A roller carriage under a glass panel rests on a two-wheeled rocker through one cross pin, which must turn with the rocker and slide up and down with it when the panel is levelled. Count from the carriage's mid-plane. A greased ramp, 7.3 mm wide and sloping 1 in 2, presses down on the pin's middle with up to 450 N. The rocker's two plates have 4.1 mm holes and lie from 4 to 5.5 mm out on each side. The carriage's walls, from 5.7 to 6.9 mm out, guide the pin in upright slots 4.4 mm wide. Fixed walls stand 7.2 mm out. The pin is pushed in from one side through walls and plates and must stay put, in damp and grit. 40,000 a year.

The slots allow a 4 mm pin with 0.4 mm of play, and that is strong enough. Each plate carries 225 N at 4.75 mm, the ramp spreads the load over 7.3 mm, and the bending stress from the upright load comes to about 105 MPa. While it lifts, the ramp also pushes the pin sideways against the slots, with about 315 N at a friction of 0.15. Each of the carriage's walls takes half of that at 6.3 mm, and both loads together make about 154 MPa, where even soft 304 yields at about 205.

It is 13.8 mm long, flush with the outside of the carriage's walls and 0.3 mm short of the fixed ones. Chamfers of 0.2 mm lead it in.

To keep it in place, a band 1.5 mm long is knurled up to 4.2 mm and bites into one plate's hole. The rest slides through. The band is short, but the pin lies in both plates, and that holds it square.

Cold heading from 304 wire suits the number, with the knurl rolled on afterwards.

The model, in CadQuery:

```python
"""Pivot. Lies in both rocker plates; its knurled band is pressed into one."""

import cadquery as cq

ROCKER_T = 1.5
ROCKER_W = 11
PIVOT_D, PIVOT_L, PIVOT_CHAMFER, KNURL_D = 4, 13.8, 0.2, 4.2

pin = (
    cq.Workplane("XY")
    .cylinder(PIVOT_L, PIVOT_D / 2)
    .edges("%CIRCLE")
    .chamfer(PIVOT_CHAMFER)
)
knurl = (
    cq.Workplane("XY", origin=(0, 0, ROCKER_W / 2 - ROCKER_T))
    .circle(KNURL_D / 2)
    .extrude(ROCKER_T)
)

result = pin.union(knurl)
```
